A pool cleaner's ballast needs a smooth housing on the right of its keel, one that floods quickly so that trapped air doesn't lift the cleaner. From the ballast's centre in the keel's middle plane, the web's flat face lies 2 mm out and the two stacked oval plates, 49.2 by 28.2 mm with the long axis rising 34° rearward, reach 13.5 mm out; a 4 mm peg stands 4 mm proud of the web, 34.5 mm behind the centre and 14.5 mm above it. An oval snap cover, 52 by 31 mm on the same axis, holds the housing on the web from 15.8 mm out, with 0.3 mm of play, with centring studs that span 45.6 by 24.6 mm. A turning disc passes 23 mm below the centre; 30,000 are needed a year, for chlorinated water.

The housing is a dished shell, held between cover and web with 0.3 mm of play, so it needs no fastener of its own. It is PP, injection moulded in two plates that part where it lies on the keel. The sides slope inward all the way to the outer face, so it draws without slides.

The wall is 2 mm. That puts the inside face at 13.8 mm, 0.3 mm clear of the ballast. Outside, a flat oval land of 54 by 33 mm takes the cover, round a 46 by 25 mm window that its studs centre in.

A socket, 4.4 mm at the mouth, drops over the peg. Peg and window together fix the shell's place and angle. Three 7 mm slots in the top let air out and water in. Alone they would miss the rear top corner, which stands about 18 mm higher and would keep some 2 ml of air, a lift of about 2 g. So a fourth 7 mm slot opens that corner, 5 mm deep from the web, 31.5 mm behind the ballast's centre and 41 mm above it. The lowest edge is about 22 mm below the centre, just above the disc.

The part in build123d (millimetres):

```python
"""Weight pod right. The ballast's centre is at (-142.5, 0, 37.5); x runs rearward, z up, and this housing lies on the +y side."""

import math
from functools import cache
from build123d import *

WEB = 4
OVAL_AT, OVAL_A, OVAL_B, OVAL_TILT = (-142.5, 37.5), 26, 15.5, 34
POD = [(-173.5, 33), (-170, 44.5), (-160, 53), (-146, 59), (-130, 63.5), (-120.5, 73), (-111, 80), (-100, 70), (-92.5, 53), (-94.5, 41), (-102, 33),
       (-120, 24.5), (-140, 17), (-156, 16), (-169, 22)]
POD_HALF, POD_WALL, POD_PEG = 15.8, 2, (-108, 52)
POD_SLOTS, SLOT_W, SLOT_DEPTH = [(-153.5, 55), (-145, 58.3), (-136, 61)], 7, 9.5  # between ribs on the pod's top; they let it flood
POD_VENT, VENT_DEPTH = (-111, 78.5), 5  # a fourth slot lets the air out of the rear top corner
PIN_D = 4


def slope(degrees):
    return math.tan(math.radians(degrees))


def curve(points, y=0, closed=False):
    return Edge.make_spline([Vector(x, y, z) for x, z in points], periodic=closed)


def beside(points, by, closed=False, count=14):
    """Points on a curve that runs parallel to the one through the given points, on its right."""
    edge = curve(points, closed=closed)
    steps = [k / (count - (not closed)) for k in range(count)]
    return [((edge @ t).X + by * (edge % t).Z, (edge @ t).Z - by * (edge % t).X) for t in steps]


def grown(points, by):
    """A closed outline, moved outward."""
    area = sum(a[0] * b[1] - a[1] * b[0] for a, b in zip(points, points[1:] + points[:1]))
    return beside(points, by if area > 0 else -by, closed=True, count=44)


def outline(points, y):
    return Face(Wire([curve(points, y, closed=True)]))


OVAL = Plane((OVAL_AT[0], 0, OVAL_AT[1]), x_dir=(1, 0, slope(OVAL_TILT)), z_dir=(0, -1, 0))


def oval_r(angle, grow):
    a, b, t = OVAL_A + grow, OVAL_B + grow, angle - math.radians(OVAL_TILT)
    return a * b / math.hypot(b * math.cos(t), a * math.sin(t))


def pod_section(y, fullness, wall):
    """An outline between the pod's foot (fullness 1) and the land round the cover (0)."""
    points = []
    for x, z in grown(POD, -wall):
        dx, dz = x - OVAL_AT[0], z - OVAL_AT[1]
        angle = math.atan2(dz, dx)
        r = fullness * math.hypot(dx, dz) + (1 - fullness) * oval_r(angle, 1 - wall)
        points.append((OVAL_AT[0] + r * math.cos(angle), OVAL_AT[1] + r * math.sin(angle)))
    return outline(points, -y)


@cache
def pod_outside():
    with BuildPart() as pod:
        loft([pod_section(WEB / 2, 1, 0), pod_section(8.1, 0.82, 0), pod_section(13.1, 0.44, 0), pod_section(POD_HALF, 0, 0)])
    return pod.part


@cache
def pod_slots():
    with BuildPart() as slots:
        for places, depth in ((POD_SLOTS, SLOT_DEPTH), ([POD_VENT], VENT_DEPTH)):
            with BuildSketch(Plane.XZ.offset(WEB / 2 - 0.5)):
                with Locations(*places):
                    Rectangle(SLOT_W, SLOT_W, rotation=18)
            extrude(amount=depth + 0.5, taper=3)
    return slots.part.solids()


@cache
def pod_room():
    with BuildPart() as room:
        loft([pod_section(WEB / 2 - 1, 1.02, POD_WALL), pod_section(7.4, 0.82, POD_WALL), pod_section(11.6, 0.44, POD_WALL),
              pod_section(POD_HALF - POD_WALL, 0, POD_WALL)])
        with BuildSketch(OVAL.offset(POD_HALF - POD_WALL - 1)):  # window for the cover
            Ellipse(OVAL_A - 3, OVAL_B - 3)
        extrude(amount=POD_WALL + 1)
        add(pod_slots())
        peg = Plane((POD_PEG[0], -WEB / 2, POD_PEG[1]), z_dir=(0, -1, 0))
        with Locations(peg):  # socket for the keel's peg
            Cone(PIN_D / 2 + 1.6, PIN_D / 2 + 1.9, 14, align=(Align.CENTER, Align.CENTER, Align.MIN), mode=Mode.SUBTRACT)
            Cone(PIN_D / 2 + 0.2, PIN_D / 2, 8.6, align=(Align.CENTER, Align.CENTER, Align.MIN))
    return room.part


@cache
def make_weight_pod_left():
    # A shell over the ballast on one side of the keel, which the cover holds on
    with BuildPart() as pod:
        add(pod_outside())
        add(pod_room(), mode=Mode.SUBTRACT)
    return pod.part


with BuildPart() as pod:
    mirror(make_weight_pod_left(), about=Plane.XZ)

result = pod.part
```
